A trim ring closes the gap between a robot's drive wheel and its plastic skin. Datum: where the wheel's axis passes the skin's side; outward is positive.

- The skin is 4 mm thick, leans in about 1.1° toward the top, and has a 173 mm opening on the axis. Its roof is 81 mm above the axis, so the opening breaks through it. Its lower edge is 55 below. From 49 above the axis a shallow recess sets its face at -1.5, and from 69 a chamfer takes it in by 11 up to the roof.
- Two skin halves meet at the vertical centre line, 1 mm apart. The ring should hold on to both.
- The wheel is 150 mm in diameter with its face at +11. It rises 8 mm and drops 9, and must not touch.
- Nothing may stand out beyond the wheel's face.
- A cover above leaves a radius of 90.5 free.
- Fitters pull the ring off by hand before they slide the skin off.
- Splashes and grit. 200 a year.

Clips, a leaning seat and an uneven bore in one piece would need a tool with several slides. Printed PA12 needs none, and it bends well enough for the clips.

A lip of 90 mm radius covers the opening's cut edge and slopes out to +10, just inside the wheel's face. Over the skin's recess it stands up to 0.9 off, and at the top of the chamfer its back ends some 4 mm short of the skin; there only the spigot fills the opening. A spigot of 172.6 mm diameter reaches 20 mm in. Four tongues in its windows, two for each half, catch behind the skin and overlap it by 1.2 mm. Each is 1.3 thick. The lower two bend over about 12 mm and the upper two, where the skin leans in, over 11, so the strain is at most 1.5 × 1.3 × 1.2 / 11² = 1.9%. Their sloping backs let go at a pull.

The bore's radius is 78.5, 3.5 clear of the wheel at rest. A wheel raised by 8 would hit it, so the bore is cut away along the travel, with 0.8 mm left above and 1.5 below. There the lip falls away slightly and keeps a flat edge. The ring ends level with the skin's lower edge.

The part in FreeCAD (millimetres):

```python
"""Wheel arch. Four tongues, in windows of its spigot, clip behind the two halves of the shell; their sloping backs let go at a pull."""

import math
import FreeCAD as App
import Part
from FreeCAD import Vector

BARB_W = 9
SHELL_PLAN = 293, 164, 150, 464
SHELL_Z = 20, 144, 156  # lower edge, start of the chamfer, top
SHELL_CHAMFER = 11
SHELL_WALL, SHELL_ROUND = 4, 6
SHELL_LEAN = 2.4  # draft over the wall's height
SIDE_Y = SHELL_PLAN[1] + SHELL_PLAN[2]
WHEEL_D = 150
WHEEL_FACE = 325
AXLE_Z = WHEEL_D / 2
BUMP, DROOP = 8, 9  # travel of a wheel; it needs 7.5 upward on the crest of a 5% ramp, and 7.5 downward at its foot
ARCH_R = WHEEL_D / 2 + 3.5, 86.5, 90  # inside, opening in the shell, outside
ARCH_PLAY, ARCH_DEEP, ARCH_BARB, ARCH_CLIPS = 0.2, 20, 1.2, (-15, 35, 145, 195)  # its play on the shell, its spigot, and the barbs and angles of its tongues
ARCH_FALL = (-32, -7), (44, 6)  # height over the axle and angle at which its lip falls away, so that the wheel's room leaves it a flat edge 1 wide


def figure(points):
    return Part.Face(Part.makePolygon([*points, points[0]]))


def ring(profile):
    """A profile of (r, z) points, revolved about the wheel's axis."""
    return figure([Vector(x, 0, z) for x, z in profile]).revolve(Vector(0, 0, 0), Vector(0, 0, 1), 360)


def prism(profile, width, angle):
    """A profile of (r, z) points, carried to both sides of the radial plane at an angle."""
    solid = figure([Vector(x, -width / 2, z) for x, z in profile]).extrude(Vector(0, width, 0))
    return solid.rotated(Vector(0, 0, 0), Vector(0, 0, 1), angle)


def lean(z):
    low, rim, _ = SHELL_Z
    return SHELL_LEAN * ((low + rim) / 2 - z) / (rim - low)


def hull(inset=0, past=0):
    """The straight side of the solid that the shell encloses, inset from its outer face; y is the height over the axle."""
    low, rim, top = SHELL_Z
    ease = inset * math.tan(math.radians(22.5))
    rim_y, rim_z = rim - ease - AXLE_Z, lean(rim) - inset
    profile = [(low - past - AXLE_Z, lean(low - past) - inset), (rim_y, rim_z),
               (top - inset - AXLE_Z, lean(rim) - SHELL_CHAMFER - ease),
               (top - inset - AXLE_Z, -2 * ARCH_DEEP), (low - past - AXLE_Z, -2 * ARCH_DEEP)]
    solid = figure([Vector(-100, y, z) for y, z in profile]).extrude(Vector(200, 0, 0))
    edges = [e for e in solid.Edges
             if abs(e.CenterOfMass.y - rim_y) < 0.01 and abs(e.CenterOfMass.z - rim_z) < 0.01]
    return solid.makeFillet(SHELL_ROUND - inset, edges)


inner, opening, outer = ARCH_R
proud, r = WHEEL_FACE - SIDE_Y - 1, opening - ARCH_PLAY

part = ring([(outer, -8), (outer, 0), (inner + 2.5, proud), (inner + 1, proud), (inner + 1, -8)])
part = part.cut(hull(-ARCH_PLAY, 40))
part = part.fuse(ring([(inner, -ARCH_DEEP), (r - 0.8, -ARCH_DEEP), (r, 0.8 - ARCH_DEEP), (r, 3), (inner + 1.8, proud), (inner, proud)])).removeSplitter()

for angle in ARCH_CLIPS:
    wall = lean(AXLE_Z + opening * math.sin(math.radians(angle))) - SHELL_WALL
    root, tip, barb = 2.5 - ARCH_DEEP, opening + ARCH_BARB, wall - ARCH_BARB - 0.2
    window = [(inner - 1, root), (r + 1, root), (r + 1, wall + 1.2), (inner - 1, wall + 1.2)]
    tongue = [(r - 1.5, root - 1), (r - 0.2, root - 1), (r - 0.2, barb - 3), (tip, barb - 0.4), (tip, barb), (r - 0.2, wall + 0.2), (r - 1.5, wall + 0.2)]
    part = part.cut(prism(window, BARB_W + 2, angle))
    part = part.fuse(prism(tongue, BARB_W, angle)).removeSplitter()

for rise, room in ((-DROOP, 1.5), (BUMP, 0.8)):  # room for the wheel's travel
    part = part.cut(Part.makeCylinder(WHEEL_D / 2 + room, ARCH_DEEP + proud + 2, Vector(0, rise, -ARCH_DEEP - 1)))

for height, fall in ARCH_FALL:
    above = Part.makeBox(400, 400, 50, Vector(-200, -200, 0))
    above.Placement = App.Placement(Vector(0, height, proud), App.Rotation(Vector(1, 0, 0), -fall)) * above.Placement
    part = part.cut(above)

part = part.cut(Part.makeBox(300, 100, 100, Vector(-150, SHELL_Z[0] - AXLE_Z - 100, -50)))

result = part.removeSplitter()
Part.show(result)
```
